- Closes the encoder at the rear of a servo motor to IP65 and carries its cable socket.
- Datum: the housing's rear face on the shaft axis; z rearward, y toward the socket.
- Housing: 58.8 mm square, corners recessed to about 38 mm flats. Threads for M3 × 12 screws with 1 mm spring washers at (26.7, 16) and each quarter turn.
- Tie-screw heads lie in notches at (16, 26.7) and each quarter turn; they must stay reachable.
- O-ring 50 × 1 on the housing's face.
- Inside: Ø49.8, up to 0.25 off centre, to z 1.8; Ø47, shifted alike, to z 11.3; then plug and leads to z 21.
- Socket: seat at y 27.3, centred at x 11, z 13.5. Its skirt, 16.6 × 9.6 and 1.5 deep, is joined tightly inside; nine contacts stand within it.
- Up to 42 mm long, inside the 60 mm square. Near 100 °C, knocks in handling.
- Yearly need: 20,000.

A hollow drum with a side outlet is a moulding. Glass-filled PBT stays stiff near 100 °C, insulates and welds to a socket of the same plastic.

The drum is 54 mm across and 26 mm long with 2 mm walls. It is drafted 0.75° and parts on its flange. The flange is only 1.8 mm thick, so four lugs thicken it to 4 mm under the screw heads; notches beside them keep three of the four tie screws open to a driver.

The socket sits off the axis and faces sideways, so a 20 × 13 mm tower rises from the drum to y 27.3. A slide forms it, with 1° of draft and walls of 1.7 mm. It stands right behind the tie screw at (16, 26.7), which a driver reaches only with the cover off. That misses the brief, and no other tower would cure it, as the socket's skirt itself lies in the driver's way. The socket must move to x 0, with its seat at y 29.8: the tower then ends near x 10, short of the 5.6 mm screw head that begins at x 13.2, and the socket's base passes over the head, which reaches y 29.5.

A rebate 0.8 mm deep at the drum's foot squeezes the 1 mm O-ring by 20 %. The encoder's base has only 0.1 mm of room a side, so when it stands off centre the cover follows, on the 0.2 mm play of its screw holes.

The part in CadQuery (millimetres):

```python
"""Encoder cover."""

import math
import cadquery as cq

SIDE = 60
FLAT = 39  # each side, between the corner recesses
COVE_R = 5
EDGE_R = 1.2
CAST_DRAFT = 0.75
CAST_STOCK = 0.5  # on every turned face of the housing's casting
BRACKET_L, FRAME_L, HOUSING_L, COVER_L = 17.5, 61, 44, 26
FRAME_Z = BRACKET_L
HOUSING_Z = FRAME_Z + FRAME_L
COVER_Z = HOUSING_Z + HOUSING_L
SCREW_ALONG, SCREW_OUT = 16, 26.7  # tie screws on one side of each recess, cover screws on the other
CLEAR = {2: 2.4, 2.5: 2.9, 3: 3.4}  # ISO 273 holes
NOTCH_AT, NOTCH_R, NOTCH_DRAFT = 36, 3.3, 1.7
COVER_D, COVER_WALL, COVER_DRAFT, COVER_EDGE_R = 54, 2, 0.75, 1
COVER_FLANGE_T, LUG_T, LUG_FROM = 1.8, 4, 12.7
COVER_REBATE_W = 1.25
COVER_REBATE_DEPTH = 0.8
TOWER, TOWER_WALL, TOWER_FOOT = (20, 13), 1.7, 14  # rises from the drum to the encoder socket
TOWER_MOUTH = (TOWER[0] - 2 * TOWER_WALL, TOWER[1] - 2 * TOWER_WALL)
ENCODER_AT = (11, 27.3, 136)
SOCKET_DRAFT = 1


def slope(degrees):
    return math.tan(math.radians(degrees))


def four_ways(x, y):
    return [(x, y), (-y, x), (-x, -y), (y, -x)]


def four_turns(body):
    """The body, repeated at each quarter turn about Z."""
    pair = body.union(body.rotate((0, 0, 0), (0, 0, 1), 180))
    return pair.union(pair.rotate((0, 0, 0), (0, 0, 1), 90))


COVER_SCREWS = four_ways(SCREW_OUT, SCREW_ALONG)


def body_outline(inset=0):
    """The housing's outline, a square with recessed corners, which the cover's flange follows."""
    a, b = FLAT / 2 - inset, SIDE / 2 - inset
    points = [
        (b, -a), (b, a), (a, a), (a, b), (-a, b), (-a, a),
        (-b, a), (-b, -a), (-a, -a), (-a, -b), (a, -b), (a, -a),
    ]
    return (
        cq.Sketch()
        .polygon(points + points[:1])
        .vertices("not (>X or <X or >Y or <Y)")
        .fillet(COVE_R + inset)
        .reset()
        .vertices(">X or <X or >Y or <Y")
        .fillet(EDGE_R - inset)
        .reset()
    )


def drafted_body(length, inset=0):
    """A length of that outline, narrowing to the rear as it leaves a die."""
    rear = body_outline(inset + length * slope(CAST_DRAFT))
    return (
        cq.Workplane("XY")
        .placeSketch(body_outline(inset), rear.moved(cq.Location((0, 0, length))))
        .loft(ruled=True)
    )


def notch(length, grow=0):
    """Room for the head of the first tie screw, open to the side and the recess."""
    return (
        cq.Workplane("XY")
        .moveTo(SCREW_ALONG - NOTCH_R - grow, SCREW_OUT - NOTCH_R - grow)
        .rect(5 * NOTCH_R, 4 * NOTCH_R, centered=False)
        .extrude(length)
        .edges("|Z")
        .fillet(NOTCH_R + grow)
    )


def cover_room(wall):
    """The cover's drum, less a wall."""
    r, end = COVER_D / 2 - wall, COVER_L - wall
    return (
        cq.Workplane("XZ")
        .polyline([(0, 0), (r, 0), (r - end * slope(COVER_DRAFT), end), (0, end)])
        .close()
        .revolve(360, (0, 0), (0, 1))
        .edges(">Z")
        .fillet(COVER_EDGE_R)
    )


def tower(size, radius, taper):
    """A rounded block from the encoder socket's seat down to the tower's foot."""
    x, y, z = ENCODER_AT
    return (
        cq.Workplane("XZ", origin=(x, y, z - COVER_Z))
        .placeSketch(cq.Sketch().rect(*size).vertices().fillet(radius).reset())
        .extrude(y - TOWER_FOOT, taper=taper)
    )


inset = (HOUSING_L + CAST_STOCK) * slope(CAST_DRAFT)
bore = COVER_D / 2 - COVER_WALL

lug = (
    cq.Workplane("XY")
    .moveTo(COVER_D / 3, LUG_FROM)
    .rect(SIDE / 4, FLAT / 2 - LUG_FROM + 1, centered=False)
    .extrude(LUG_T, taper=2)
)
lugs = drafted_body(LUG_T, inset).intersect(four_turns(lug))

screw_hole = cq.Solid.makeCone(CLEAR[3] / 2, CLEAR[3] / 2 + 0.05, LUG_T)
screw_holes = cq.Workplane("XY").pushPoints(COVER_SCREWS).eachpoint(lambda loc: screw_hole.moved(loc))

cover = (
    drafted_body(COVER_FLANGE_T, inset)
    .cut(four_turns(notch(COVER_FLANGE_T, (HOUSING_L - NOTCH_AT) * slope(NOTCH_DRAFT))))
    .union(lugs)
    .union(cover_room(0))
    .union(tower(TOWER, 2, -SOCKET_DRAFT))
    .cut(cover_room(COVER_WALL))
    .cut(tower(TOWER_MOUTH, 1.5, SOCKET_DRAFT))
    .cut(cq.Workplane("XY").circle(bore + COVER_REBATE_W).extrude(COVER_REBATE_DEPTH))  # for the O-ring
    .cut(screw_holes)
)

result = cover
```
